Five joints of an android, in neck, upper arms and forearms, turn about the limb's own axis, and each needs this housing: 25 a year. A hub turns in it on a 12 mm journal under a 40 mm flange; the flange's underside is the datum. A retaining clip, 18.5 mm across, is pushed onto the hub from one side with its upper face 19.5 mm down. A vane actuator of up to 2.1 N m is fixed below, its face 23.5 mm down, with a pilot 31 mm across and 1.5 mm high and M3 threads at x ±17, y ±7. Two limb plates, 44 mm apart, carry on from the sides, with M4 screws at y ±15, 12.5 mm down, and 3 mm dowels 7 mm above them. The limb tilts the hub with about 5 N m.

The tilt sets the bearings: two flanged ball bearings, 28 mm outside, pressed in from both ends of one seat. Their centres are about 10 mm apart, so 5 N m loads each with some 500 N, against a static rating of 2.4 kN.

The housing is a 44 × 40 × 22 mm block milled from 6061-T6. It stands 1.5 mm below the hub's flange, so only the inner ring touches it. From below, a 31 mm register 5.5 mm deep centres the actuator and also takes the lower bearing's flange and the clip. A channel 20 mm wide lets the clip in from the side.

The actuator's screws come from above, with 2.7 mm of metal between their holes and the bearing seat, and 1.1 mm at the heads. Their heads are sunk 3.5 mm, out of the flange's way. Where the limb plates carry bearings, the dowel holes are reamed together with them, so those bearings stay in line.

The part in FreeCAD (millimetres):

```python
"""Twist housing. z = 0 is the top of the hub's 6 mm flange, so the datum, the flange's underside, lies at z = -6."""

import FreeCAD as App
import Part
from FreeCAD import Vector

X, Y, Z = Vector(1, 0, 0), Vector(0, 1, 0), Vector(0, 0, 1)


def four(x, y):
    return [(x, y), (x, -y), (-x, y), (-x, -y)]


PITCH = {2: 0.4, 2.5: 0.45, 3: 0.5, 4: 0.7, 5: 0.8, 6: 1, 8: 1.25, 10: 1.5}
CLEAR = {2: 2.4, 2.5: 2.9, 3: 3.4, 4: 4.5, 5: 5.5, 6: 6.6, 8: 9, 10: 11}
HEAD_D = {2: 3.8, 2.5: 4.5, 3: 5.5, 4: 7, 5: 8.5, 6: 10, 8: 13}
LEAD = 0.4  # lead-in of seats, spigots and shaft ends


def tapped(at, along, m, depth):
    """A blind thread, with the tap drill running on below it."""
    core, run = (m - PITCH[m]) / 2, depth + 2.5 * PITCH[m]
    thread = Part.makeCylinder(m / 2, depth, at, along)
    drill = Part.makeCylinder(core, run, at, along)
    tip = Part.makeCone(core, 0, 0.6 * core, at + along * run, along)
    return thread.fuse(drill).fuse(tip)


def counterbored(at, along, m, depth, sunk):
    hole = Part.makeCylinder(CLEAR[m] / 2, depth, at, along)
    return hole.fuse(Part.makeCylinder((HEAD_D[m] + 1) / 2, sunk, at, along))


def dowel_hole(at, along, d, depth):
    """Blind and reamed, with the drill's point below it."""
    hole = Part.makeCylinder(d / 2, depth, at, along)
    return hole.fuse(Part.makeCone(d / 2, 0, 0.3 * d, at + along * depth, along))


BEARING_OD = 28  # F6001, C0 2.4 kN, in pairs 10.5 apart: 25 N m
PROUD = 1.5  # the inner ring stands this far out of the housing
SEAT_PRESS = 0.01
VANE_HOLES = four(17, 7)
VANE_PILOT_D = 31

HUB_T = 6
HOUSING_X, HOUSING_Y, HOUSING_H, HOUSING_TOP, CHANNEL = 22, 20, 22, -HUB_T - PROUD, 5.5
HOUSING_SCREW_Z, HOUSING_SCREW_Y = HOUSING_TOP - HOUSING_H / 2, 15
HOUSING_DOWEL, HOUSING_DOWEL_Z = 3, HOUSING_SCREW_Z + 7


def make_twist_housing():
    foot = HOUSING_TOP - HOUSING_H
    part = Part.makeBox(2 * HOUSING_X, 2 * HOUSING_Y, HOUSING_H, Vector(-HOUSING_X, -HOUSING_Y, foot))
    part = part.makeFillet(1, [e for e in part.Edges if e.BoundBox.ZLength > HOUSING_H / 2])

    # register for the vane actuator's pilot
    part = part.cut(Part.makeCylinder(VANE_PILOT_D / 2, CHANNEL, Vector(0, 0, foot)))
    # way for the clip
    part = part.cut(Part.makeBox(20, HOUSING_Y, CHANNEL, Vector(-10, -HOUSING_Y, foot)))

    # bearing seats, with a lead-in at each end
    seat_r = (BEARING_OD - SEAT_PRESS) / 2
    part = part.cut(Part.makeCylinder(seat_r, HOUSING_H, Vector(0, 0, foot)))
    part = part.cut(Part.makeCone(seat_r + LEAD, seat_r, LEAD, Vector(0, 0, HOUSING_TOP), -Z))
    part = part.cut(Part.makeCone(seat_r + LEAD, seat_r, LEAD, Vector(0, 0, foot + CHANNEL), Z))

    for x, y in VANE_HOLES:
        part = part.cut(counterbored(Vector(x, y, HOUSING_TOP), -Z, 3, HOUSING_H, 3.5))
    for x, y in four(HOUSING_X, HOUSING_SCREW_Y):
        inward = -X if x > 0 else X
        part = part.cut(tapped(Vector(x, y, HOUSING_SCREW_Z), inward, 4, 8))
        part = part.cut(dowel_hole(Vector(x, y, HOUSING_DOWEL_Z), inward, HOUSING_DOWEL, 7))
    return part.removeSplitter()


result = make_twist_housing()
Part.show(result)
```
